- Upper half of the removable water tank under a floor robot's tail; about 150 ml, and the level must be visible.
- Datum: the robot's centre; x sideways, y rearward, z up from the ground.
- Lower half: meets it at z 10 mm in a watertight joint, with a rim 1.2 mm high standing inside.
- Robot: flat underside at z 18 and 2.4 mm thick, from y 79 back; rear wall round, radius 142 mm. Slots 10.6 mm wide at x ±45, y 105.9 to 126. Centre groove 2.2 mm wide from y 81.5 to the tail, 2.2 mm deep.
- The tank goes up into the slots and slides 15 mm forward. On the floor's upper side, behind y 93.4, a barb 0.7 mm high waits at each slot's x.
- Filling: from above, behind the robot's wall, through a silicone plug.
- Hanging load when lifted: 2.8 N. On and off by hand.
- 60,000 a year.

The level must show and the joint must be tight, so I mould it in clear ABS, smoke tinted, with 1.7 mm walls that weld ultrasonically to the lower half. Under the robot the deck stays at 17.6 mm. Behind the robot's wall it steps up to 24 mm, which gains volume and gives the filler hole, 22 x 8 mm, its place.

Two hooks rise through the slots and point forward. Each tongue is 10 mm wide, 1.6 mm thick and 14.5 mm long, with a window that drops over the barb. Lifting by 0.7 mm over 12.6 mm strains it by 3 x 1.6 x 0.7 / (2 x 12.6²) = 1.1%, which ABS takes repeatedly if the root is rounded. So the corner between the tongue's underside and the post, on the side that lifting stretches, has a radius of 0.5 mm. Left sharp, it would about double the strain there, to some 2%, close to where ABS yields, and the tongue might crack after repeated use. The slot's front edge lies only 0.1 mm ahead of the post, so I have asked the robot body's designer to chamfer the upper front edge of each slot by 0.6 mm, which clears the radius. This must be settled before the part is made: against a sharp edge the radius would stop the tank about 0.2 mm short. The hooks' crowns are chamfered to find the slots.

A middle rail 2 mm wide and 56 mm long runs in the groove and keeps the tank from twisting off if an edge snags. Two low ribs reach within 0.05 mm of the robot's underside and take up the hooks' play. Baffles inside slow the water's slosh.

The part in build123d (millimetres):

```python
"""Tank top."""

import math
from functools import cache
from build123d import *

THIN = 1.7
DRAFT = 0.6
COVE = 0.8
RIB_COVE = 0.5
SIDES = (1, -1)  # left, right
BODY_R = 142
TAIL_Z = 18
TAIL_TOP = 20.4
TANK_X, TANK_FRONT, TANK_ARC, TANK_TAIL = 117.4, 80, (164, -7), (46, 121)  # arcs: radius, y of the centre
TANK_Z, TANK_SEAM, TANK_DECK, TANK_TOP = 4.5, 10, 17.6, 24
TANK_HOOK = (45, 106)
PLUG_Y = 154.5
TANK_TONGUE, TANK_CATCH = 14.5, 12.6  # from the hook's post to its tip, and to its catching edge
TANK_RAIL = (2, 82, 138)


def outline(*points):
    """A closed outline through (x, y) or (x, y, corner radius)."""
    with BuildSketch() as sketch:
        Polygon(*[p[:2] for p in points], align=None)
        for x, y, radius in (p for p in points if len(p) > 2):
            fillet(sketch.vertices().sort_by_distance((x, y, 0))[0], radius)
    return sketch.sketch


def rect(x0, x1, y0, y1, radius=0):
    with BuildSketch() as sketch:
        with Locations(((x0 + x1) / 2, (y0 + y1) / 2)):
            RectangleRounded(x1 - x0, y1 - y0, radius) if radius else Rectangle(x1 - x0, y1 - y0)
    return sketch.sketch


def discs(diameter, *centres):
    with BuildSketch() as sketch:
        with Locations(*(centres or [(0, 0)])):
            Circle(diameter / 2)
    return sketch.sketch


def slot(a, b, width):
    with BuildSketch() as sketch:
        with Locations(((a[0] + b[0]) / 2, (a[1] + b[1]) / 2)):
            SlotCenterToCenter(math.dist(a, b), width, rotation=math.degrees(math.atan2(b[1] - a[1], b[0] - a[0])))
    return sketch.sketch


def merged(*shapes):
    with BuildSketch() as sketch:
        add(shapes)
    return sketch.sketch


def both(shape):
    """The shape and its mirror image on the robot's other side."""
    return merged(shape, shape.mirror(Plane.YZ))


def blended(shape, radius, *near):
    """The shape with its corners rounded: those nearest to the points given, or all."""
    with BuildSketch() as sketch:
        add(shape)
        corners = [v for v in sketch.vertices() if sum((Vector(v) - e.position_at(t)).length < 1e-5 for e in sketch.edges() for t in (0, 1)) == 2]
        fillet([ShapeList(corners).sort_by_distance((*p, 0))[0] for p in near] or corners, radius)
    return sketch.sketch


def prism(sketch, z0, z1, draft=DRAFT, on=Plane.XY):
    """Solids that have the sketch's size at z0 and narrow toward z1."""
    solids = []
    for face in sketch.faces():
        solid = Solid.extrude(Pos(0, 0, z0) * face, (0, 0, z1 - z0))
        if draft:
            flanks = [f for f in solid.faces() if abs(f.normal_at().Z) < 0.5]
            solid = solid.draft(flanks, Plane((0, 0, z0), z_dir=(0, 0, z1 - z0)), draft)
        solids.append(on * solid)
    return Part() + solids


def pad(sketch, z0, z1, draft=DRAFT, on=Plane.XY):
    add(prism(sketch, z0, z1, draft, on))


def pocket(sketch, z0, z1, draft=DRAFT, on=Plane.XY):
    add(prism(sketch, z0, z1, draft, on), mode=Mode.SUBTRACT)


def roots(part, low, high=None):
    """The inside corners in which walls, ribs and bosses meet the flat face at this height, or the flat and gently sloped ones between two."""
    floors = [face for face in part.faces() if all(low - 0.01 < v.Z < (high or low) + 0.01 for v in face.vertices()) and abs(face.normal_at().Z) > 0.9]
    walls = {edge: face for face in part.faces() if face not in floors for edge in face.edges()}
    return ShapeList(edge for face in floors for edge in face.edges()
                     if edge in walls and walls[edge].normal_at(edge @ 0.5).dot(face.normal_at(edge @ 0.5).cross(edge % 0.5)) > 0.7)


def pairs(*points):
    return [(s * x, y) for s in SIDES for x, y in points]


@cache
def tank_outline(inset=0):
    (radius, centre), (tail_r, tail_y) = TANK_ARC, TANK_TAIL
    sides = outline((TANK_X - 4.4 - inset, TANK_FRONT + inset), (TANK_X + 16 - inset, 180),
                    (-TANK_X - 16 + inset, 180), (-TANK_X + 4.4 + inset, TANK_FRONT + inset))
    plan = (discs(2 * (radius - inset), (0, centre)) + discs(2 * (tail_r - inset), (0, tail_y))) & sides
    for corner, near in ((20 + inset, (32, 153)), (6 - inset, (TANK_X - 4, TANK_FRONT)), (16 - inset, (TANK_X, 107))):
        plan = blended(plan, corner, *pairs(near))
    return plan


def tank_half(inset, z, edge):
    """One half's outside, or the room in it: from the seam to z, where its edge is rounded."""
    with BuildPart() as part:
        pad(tank_outline(inset), TANK_SEAM, z, 1)
        fillet(part.edges().group_by(Axis.Z)[-1 if z > TANK_SEAM else 0], edge)
    return part.part


def body_recess(margin=0):
    """The tank's top steps down under the robot's body."""
    plan = blended(discs(2 * (BODY_R + 1 + margin)) + rect(-160, 160, 0, 91 + margin), 4 - margin, *pairs((110, 91)))
    return prism(plan, TANK_DECK - margin, TANK_TOP + 1, -3)


def filler_plan(margin=0):
    return slot((-7, PLUG_Y), (7, PLUG_Y), 8 + 2 * margin)


def tank_hook_profile():
    """The tongue's root is rounded below, where lifting stretches it; the robot's slot needs a chamfer to clear it."""
    y, under = TANK_HOOK[1], TAIL_TOP + 0.05
    return outline((y, TANK_DECK - 1), (y + 3, TANK_DECK - 1), (y + 2.9, under + 1.6, 1), (y - TANK_TONGUE, under + 1.6), (y - TANK_TONGUE, under), (y, under, RIB_COVE))


@cache
def make_tank_top():
    with BuildPart() as part:
        add(tank_half(0, TANK_TOP, 4))
        add(body_recess(), mode=Mode.SUBTRACT)
        add(tank_half(THIN, TANK_TOP - THIN, 4 - THIN) - body_recess(THIN), mode=Mode.SUBTRACT)
        fillet(roots(part, TANK_DECK - THIN, TANK_TOP - THIN), COVE)
        pad(both(rect(25, 26.4, 92, 132)) + both(rect(68, 69.4, 90, 120)), TANK_DECK - 1, TANK_Z + THIN + 2)  # baffles
        fillet(roots(part, TANK_DECK - THIN), RIB_COVE)
        pad(both(rect(60, 61.4, 84, 124)), TANK_DECK - 0.5, TAIL_Z - 0.05, 0)  # rails that take up the hooks' play
        pocket(filler_plan(), TANK_TOP + 1, TANK_TOP - 3, 0)
        for side in SIDES:  # hooks, chamfered to find their slots
            pad(tank_hook_profile(), side * TANK_HOOK[0] - 5, side * TANK_HOOK[0] + 5, 0, Plane.YZ)
        crowns = both(Pos(*TANK_HOOK) * rect(-6, 6, -TANK_TONGUE - 1, 4))
        tongues = both(Pos(*TANK_HOOK) * rect(-5.1, 5.1, -TANK_TONGUE - 0.1, 3.1))
        add(prism(crowns, TAIL_TOP + 0.8, TAIL_TOP + 2, 0) - prism(tongues, TAIL_TOP + 0.8, TAIL_TOP + 2, 45), mode=Mode.SUBTRACT)
        rail = rect(-TANK_RAIL[0] / 2, TANK_RAIL[0] / 2, *TANK_RAIL[1:], 0.9)  # it keeps the tank square, so that a snagged edge can't twist it off
        pad(rail, TANK_DECK - 0.5, TAIL_TOP - 0.5)
        pocket(both(Pos(*TANK_HOOK) * rect(-2.5, 2.5, -TANK_CATCH, 3.2 - TANK_CATCH)), TAIL_TOP + 3, TAIL_TOP - 0.5, 0)
    return part.part


result = make_tank_top()
```
